The drawer of a bedside table needs a floor panel that is held by its edges alone, without glue or screws.

- The opening between the four walls is 340 mm front to back and 413.8 mm across.
- All four walls have a groove facing inwards, 4.5 mm wide and 6 mm deep, at the same height.
- The panel slides in from the front along the side grooves, before the drawer front closes the last edge.
- It must not hold the walls apart when they are drawn together.
- It carries 10 kg of books and small things, spread out.
- The upper face is seen and gets wiped; the room is dry.
- 2,000 a year.

The grooves suit 4 mm faced MDF, a stock sheet, with 0.5 mm to slide in. Sawing is the only operation.

The panel measures 351 x 424.8 mm. It enters each groove by 5.5 mm and stops 0.5 mm short of the bottom, so the walls close on each other and not on the panel.

Strength is sufficient. Taken as a strip across the shorter span, 100 N gives 100 x 340 / 8 over 413.8 x 4² / 6, or 3.9 N/mm², against about 20 for MDF. Support on all four edges lowers that further.

Stiffness is the weak side. A sag of roughly 4 mm is estimated when new, and MDF creeps under lasting load, so a long test with 10 kg is needed.

The part in OpenSCAD (millimetres):

```openscad
// Drawer base.

$fn = 96;

SIZE = 500;
BOARD = 15;
SAW_PLAY = 0.5;  // for a piece that lies between others
INSIDE = SIZE - 2 * BOARD;
SLIDE_T = 12.7;
SLIDE_PLAY = 0.4;  // the drawer runs on a slide at each side, which takes a gap of 12.7 to 13.5
DRAWER_L = 355;
DRAWER_W = INSIDE - 2 * (SLIDE_T + SLIDE_PLAY);
DRAWER_INSIDE = DRAWER_W - 2 * BOARD;
BASE_T = 4;
GROOVE_DEEP = 6;

tongues = 2 * (GROOVE_DEEP - SAW_PLAY);

cube([DRAWER_L - BOARD + tongues, DRAWER_INSIDE + tongues, BASE_T], center = true);
```
